- Job: tie the tops of the two uprights of a furnace mast, so that they stay parallel and share sideways loads.
- Datum: the floor, midway between the uprights.
- Neighbours: two upright steel tubes, 50 mm square with 2.5 mm walls. Their inner faces stand 259 mm left and right of the datum, and their tops are at 1,920 mm. The bar may not stand above them, as a plastic cap, 50 mm square, later closes each. A steel angle that carries the furnace is later bolted flat to their rear faces, and crosses the bar's rear face up to 1,911 mm.
- Load: with the machine tilted by 10°, up to 300 N along the bar at the top of the mast. The uprights are fixed 1.85 m below.
- Environment: indoors, dry, room temperature. The finished frame passes through a hot oven as one piece.
- Quantity: 12 a year.

The bar has to turn two separate posts into a portal. If each corner takes a quarter of 300 N × 1.85 m, the bar's ends see about 139 N m.

I use the uprights' own section, 50 × 50 × 2.5 mm in S235. Its front and rear faces then lie flush with theirs, and it can be welded all round. The two welds on the rear face and the two on top are then ground flush, so that the furnace's angle and the uprights' caps seat flat. Its section modulus is about 6,900 mm³, so the stress is 20 MPa against a yield of 235 MPa. A thinner tube would do for strength, but it would add a second stock size for half a metre.

It is sawn square to 518 mm, the gap between the uprights. Welding closes both ends, and air shut inside would expand in the oven. One 4 mm vent at mid-length, through one wall only, lets it out; fitted facing down, it collects no dirt.

CAD program (FreeCAD, mm):

```python
"""Crossbar, drawn standing on its left end, with the origin in the middle of that end.

Fitted, Z points right and X down, so that the vent faces the floor.
"""

import FreeCAD as App
import Part
from FreeCAD import Vector

TUBE, TUBE_WALL, TUBE_R = 50, 2.5, 4
MAST_W = 618
VENT = 4  # diameter of the vent hole
RIGHT = Vector(1, 0, 0)


def rounded_bar(side, radius, length):
    """A square bar that stands on the origin, with its long edges rounded."""
    bar = Part.makeBox(side, side, length, Vector(-side / 2, -side / 2, 0))
    long_edges = [e for e in bar.Edges if e.BoundBox.ZLength > length / 2]
    return bar.makeFillet(radius, long_edges)


length = MAST_W - 2 * TUBE

tube = rounded_bar(TUBE, TUBE_R, length).cut(
    rounded_bar(TUBE - 2 * TUBE_WALL, TUBE_R - TUBE_WALL, length)
)
vent = Part.makeCylinder(
    VENT / 2, 4 * TUBE_WALL, Vector(TUBE / 2 - 2 * TUBE_WALL, 0, length / 2), RIGHT
)

result = tube.cut(vent)
Part.show(result)
```
